- Five of these hold up the horizontal rod that steadies the foot of a lathe's sliding door: 3,000 a year.
- Datum: upper face of the 2.5 mm steel gutter floor on which each post stands.
- Rod: 10 mm round stainless steel, its axis 61.5 mm above the floor. Posts stand 315 mm apart.
- Door guide: a plastic channel that wraps the rod and slides past all the posts but the first. Its underside is 53.5 mm above the floor, and it is open below by a slot 6.8 mm wide, centred on the rod.
- Load: the door's weight hangs from above. Allow a sideways push of 100 N at the rod, landing on one post.
- Surroundings: coolant and chips lie in the gutter.

The door guide decides the shape, because it must pass the post while still holding the rod. Only a neck thinner than 6.8 mm can stand in its slot, so the top is 6 mm in diameter with 0.4 mm free on each side. The neck begins 45.5 mm up, 8 mm below the guide. Under it the post is 12 mm thick, for stiffness and a longer weld at the foot.

A 100 N push bends the neck's root with 100 × 16 = 1,600 N mm; over 21 mm³ that is 75 MPa, well within S235.

The post is turned from bar, and a shallow saddle of 5 mm radius is milled across its top. The rod then rests in place while it is welded. Weld it only on the neck's two faces that look along the rod, with beads no wider than the neck: a bead on either flank would fill the 0.4 mm gap and jam the door guide. Mild steel suits both welds, and the post is painted with the gutter against coolant.

The model, in CadQuery:

```python
"""Guide post, drawn lying down: x runs up from the upper face of the gutter floor, y along the rod."""

import cadquery as cq

T = 2.5

GUTTER_Z = (648, 725)
GUIDE_ROD = (-468, 712)

height = GUIDE_ROD[1] - GUTTER_Z[0] - T

post = (
    cq.Workplane("YZ")
    .circle(12 / 2)
    .extrude(height - 16)
    .faces(">X")
    .workplane()
    .circle(6 / 2)
    .extrude(16 - 4.2)
)
saddle = cq.Workplane("XZ").center(height, 0).circle(10 / 2).extrude(5, both=True)

result = post.cut(saddle)
```
